A lockable pull handle lies sunk in an outdoor cabinet door, and needs a closed housing behind the door's 128 x 170 mm opening that leaves no way in for a wire. From the opening's middle on the door's front face, the handle's 10 mm shaft runs level across the housing, 64 mm down and 35 mm back; the handle is 118 mm wide and, as it swings, sweeps 20.4 mm below this axis and 12 mm behind it. A 29.25 mm long threaded boss for the locking bolt stands on the housing's back, 35 mm left and 20 mm up, with its front 20.75 mm behind the door's face, and a padlock staple stands 6 mm left and 24 mm up; M8 screws with 17.9 mm nuts pass the 2.75 mm door sheet 82 mm to each side and 102 mm above and below; 360 a year.

I make a five-sided box with flanges from one cross-shaped blank of 2.75 mm galvanised sheet. It is laser-cut and folded, and its walls are welded where they meet at the corners, and the weld fills the small bend reliefs there.

The inside matches the opening, 128 x 170 mm, which leaves the handle 5 mm at each side. The back lies 50 mm behind the door's face: 20.75 + 29.25 for the boss. That is 15 mm behind the shaft, against a sweep of 12. The lower wall is 21 mm below the shaft and clears the 20.4 mm sweep.

Two 10.3 mm holes in the side walls are the shaft's bearings. Hand use is slow, so plain sheet will do.

The flanges are 32 mm wide and lie against the back of the door. At that width the nuts sit at least 2 mm clear of the bends, with 14 mm or more from hole centre to edge.

CAD program (build123d, mm):

```python
"""Handle pocket."""

from build123d import *

UP = (Align.CENTER, Align.CENTER, Align.MIN)
CORNER = (Align.MIN, Align.MIN, Align.MIN)
SIDES = (-1, 1)
SHEET = 2.75  # 12-gauge galvanised
BEND_R = 3
CORNER_GAP = 0.3  # between neighbouring walls at a corner, closed by the weld
SCREW_HOLE = 9
POCKET_W, POCKET_H, POCKET_D, POCKET_FLANGE = 128, 170, 50, 32
POCKET_BOLTS = [(-82, 0), (82, 0), (0, -102), (0, 102)]
PADDLE_AXIS = (35, -64)  # y, z
LATCH_SHAFT_D = 10


def folded(points, t=SHEET, r=BEND_R):
    """The section of folded sheet: the points run along one face, and the metal lies to their left."""
    face = [Vector(*p) for p in points]
    ways = [(b - a).normalized() for a, b in zip(face, face[1:])]
    lefts = [Vector(-w.Y, w.X) for w in ways]
    back = [p + (a + b) * (t / (1 + a.dot(b))) for p, a, b in zip(face, lefts[:1] + lefts, lefts + lefts[-1:])]
    with BuildSketch() as section:
        Polygon(*face, *back[::-1], align=None)
        for k in range(1, len(face) - 1):
            inner, outer = (back[k], face[k]) if ways[k - 1].cross(ways[k]).Z > 0 else (face[k], back[k])
            fillet(section.vertices().sort_by_distance(inner)[0], r)
            fillet(section.vertices().sort_by_distance(outer)[0], r + t)
    return section.sketch


def run(section, plane, start, end, mode=Mode.ADD):
    """Extrudes a section square to a plane, between two distances from it."""
    extrude(plane.offset(start) * section, end - start, dir=plane.z_dir, mode=mode)


def block(xs, ys, zs, mode=Mode.ADD):
    """A box between two values on each axis."""
    with Locations((min(xs), min(ys), min(zs))):
        Box(*(abs(b - a) for a, b in (xs, ys, zs)), align=CORNER, mode=mode)


def rounds(d, start, end, spots=((0, 0),), plane=Plane.XY, mode=Mode.ADD):
    """Cylinders square to a plane, between two distances from it."""
    with Locations(*[plane.location * Pos(u, v, min(start, end)) for u, v in spots]):
        Cylinder(d / 2, abs(end - start), align=UP, mode=mode)


def drill(d, start, end, spots=((0, 0),), plane=Plane.XY):
    rounds(d, start, end, spots, plane, Mode.SUBTRACT)


def screw_holes(spots, depth, d=SCREW_HOLE):
    """Holes for button screws at (x, z), from y = 0 to depth."""
    drill(d, 0, -depth, spots, Plane.XZ)


x, z, flange = POCKET_W / 2, POCKET_H / 2, POCKET_FLANGE
wall = (2 * SHEET + BEND_R, POCKET_D - BEND_R)
with BuildPart() as pocket:
    run(folded([(-x - flange, SHEET), (-x, SHEET), (-x, POCKET_D), (x, POCKET_D), (x, SHEET), (x + flange, SHEET)]), Plane.XY, BEND_R - z, z - BEND_R)
    run(folded([(SHEET, z + flange), (SHEET, z), (POCKET_D, z), (POCKET_D, -z), (SHEET, -z), (SHEET, -z - flange)]), Plane.YZ, BEND_R - x, x - BEND_R)
    for s in SIDES:  # the walls meet at the corners, and are welded there
        block((-x - SHEET, x + SHEET), wall, (s * z, s * (z + SHEET)))
        block((s * x, s * (x + SHEET)), wall, (CORNER_GAP - z, z - CORNER_GAP))
    screw_holes(POCKET_BOLTS, 2 * SHEET)
    drill(LATCH_SHAFT_D + 0.3, -POCKET_W, POCKET_W, [PADDLE_AXIS], Plane.YZ)

result = pocket.part
```
